On the back of a 22 mm square encoder board we want a part that leads stray magnetic fields round the angle sensor, which sits on the board's other side, on the axis. Datum is the board's back face and that axis. A processor, 4 x 4 mm and 0.6 mm high, sits in the middle and must stay uncovered. The nearest other component is a capacitor with a moulded case, whose flat side lies 9.24 mm from the axis. The part is bonded to the board, carries no load and doesn't move. The air is dry, under a closed cap. 1,500 a year.

Leading a field aside takes soft magnetic steel. I choose a free-cutting grade, because the part is turned from bar, grooved on the mill and parted off. Paint keeps it from rusting.

It is a ring 18.4 mm across and 0.9 mm high. That leaves 0.04 mm to the capacitor before paint, so the two may touch; the moulded case makes this harmless, but the ring should be bonded in a jig. The bore is 10.2 mm over its ribs, well clear of the processor's corners at 2.8 mm from the axis.

Two grooves, 1 mm wide for the smallest cutter and 0.55 mm deep, divide the face into three lands. The floor under them is 0.35 mm thick, so the steel stays in one piece. The bore has twelve bays out to 11 mm, with ribs between them.

CAD program (OpenSCAD, mm):

```openscad
// Shield ring. Three concentric lands of soft steel that lead stray fields round the sensor, with a ribbed bore.

$fn = 96;
eps = 0.01;

TUMBLED_R = 0.15;  // what tumbling leaves of a sharp edge
SHIELD_OD = 18.4;
SHIELD_ID = 11;
SHIELD_H = 0.9;
GROOVE_RS = [6.8, 8.25];
GROOVE_W = 1;  // as wide as the smallest cutter
GROOVE_DEPTH = 0.55;
RIBS = 12;  // ribs in the shield ring's bore
RIB_TIP_D = 10.2;
BAY_ANGLE = 14;  // the arc of the bay between two ribs
BAY_R = (SHIELD_ID - GROOVE_W) / 2;

function polar(r, a) = r * [cos(a), sin(a)];

// Half section of the grooved ring; only the top edges outside the bore are rounded
module ring_section() {
    intersection() {
        translate([RIB_TIP_D / 2, 0])
            square([SHIELD_OD, 2 * SHIELD_H]);
        offset(r = TUMBLED_R, $fn = 32)
            offset(delta = -TUMBLED_R)
                difference() {
                    translate([RIB_TIP_D / 2 - 1, -1])
                        square([(SHIELD_OD - RIB_TIP_D) / 2 + 1, SHIELD_H + 1]);
                    for (r = GROOVE_RS)
                        translate([r - GROOVE_W / 2, SHIELD_H - GROOVE_DEPTH])
                            square([GROOVE_W, GROOVE_DEPTH + 1]);
                }
    }
}

// Arc slot with round ends, centred on +x
module bay() {
    half = BAY_ANGLE / 2;
    w = GROOVE_W / 2;
    steps = 8;
    polygon(concat(
        [for (i = [1 : steps - 1]) polar(BAY_R + w, -half + i * BAY_ANGLE / steps)],
        [for (t = [0 : 7.5 : 180]) polar(BAY_R, half) + polar(w, half + t)],
        [for (i = [1 : steps - 1]) polar(BAY_R - w, half - i * BAY_ANGLE / steps)],
        [for (t = [180 : 7.5 : 360]) polar(BAY_R, -half) + polar(w, -half + t)]
    ));
}

difference() {
    rotate_extrude($fn = 192)
        ring_section();
    translate([0, 0, -eps])
        linear_extrude(height = SHIELD_H + 2 * eps)
            for (i = [0 : RIBS - 1])
                rotate(i * 360 / RIBS)
                    bay();
}
```
